A quarter-turn valve lets argon into a vacuum chamber. Between its steel body and its turning plug sits one soft part that seals both the ports and the way out along the stem.

Heights are from the ports' axis.
- Body: a 12 mm bore, open below, with its roof at 6 mm. From 4.5 mm up, two flats parallel to the ports narrow it to 10.3 mm.
- Ports: 3 mm, opposite each other.
- Plug: 8 mm across, from -7 to 5.85 mm, with a 3 mm cross passage. It turns 90° by hand, and the soft part must not turn with it.
- From below, a steel ring (8.1 mm bore, 11.95 mm outside) presses up with 275 N from springs. It needs at least 1 mm of the 12 mm bore, which ends at -7.5 mm.
- Pressure across the seal: up to 0.12 MPa.
- Argon and ethanol vapour; no grease.
- 30 a year.

PTFE seals and slides without grease and stands ethanol, but it creeps under load. So the liner fills the room between body, plug and spring ring, where it has nowhere to go. The ring keeps about 4.5 MPa on it (275 N / 61 mm²), far above the 0.12 MPa it must hold, and follows as it creeps and wears.

It is 12.1 mm outside for the 12 mm bore and 7.96 mm inside for the 8 mm plug, so it grips both before the springs act. Its 12 mm length runs from the roof to 6 mm below the ports, which leaves the ring 1.5 mm of bore.

Two flats at the top, 10 mm apart, lie between those of the body. They stop the liner from turning and keep its 3 mm passage in line with the ports. With the valve shut, about 3.2 mm of PTFE lies between the plug's passage and each port, measured round the plug.

It is turned and reamed from rod; then the flats are milled and the passage drilled.

CAD program (OpenSCAD, mm):

```openscad
// Vent liner. Seat and packing in one, shut in by body, plug and spring ring. Its flats keep its passage in line with the ports.

$fn = 96;

EDGE = 0.3;
VENT_PASSAGE = 3;
VENT_POCKET_D = 12;
VENT_ROOF = 6;
VENT_LINER_Z = -6;
LINER_GRIP = 0.1;
VENT_PLUG_D = 8;
PLUG_GRIP = 0.04;
KEY_AF = 10;
KEY_Z = 4.5;
eps = 0.01;

// A round length along z, with both edges broken.
module bar(d, z0, z1, edge) {
    r = d / 2;
    rotate_extrude()
        polygon([
            [0, z0], [r - edge, z0], [r, z0 + edge],
            [r, z1 - edge], [r - edge, z1], [0, z1]
        ]);
}

// What the mill takes off for the two flats that key the liner in the body.
module flats(af, z0, z1) {
    for (y = [af / 2, -3 * af / 2])
        translate([-af, y, z0])
            cube([2 * af, af, z1 - z0 + eps]);
}

// A hole along z that goes through, with both mouths chamfered.
module sunk(d, z0, z1, edge = EDGE) {
    r = d / 2;
    rotate_extrude()
        polygon([
            [0, z0 - eps], [r + edge + eps, z0 - eps], [r, z0 + edge],
            [r, z1 - edge], [r + edge + eps, z1 + eps], [0, z1 + eps]
        ]);
}

difference() {
    bar(VENT_POCKET_D + LINER_GRIP, VENT_LINER_Z, VENT_ROOF, EDGE);
    sunk(VENT_PLUG_D - PLUG_GRIP, VENT_LINER_Z, VENT_ROOF);
    flats(KEY_AF, KEY_Z, VENT_ROOF);
    rotate([0, 90, 0])
        cylinder(d = VENT_PASSAGE, h = 2 * VENT_POCKET_D, center = true);
}
```
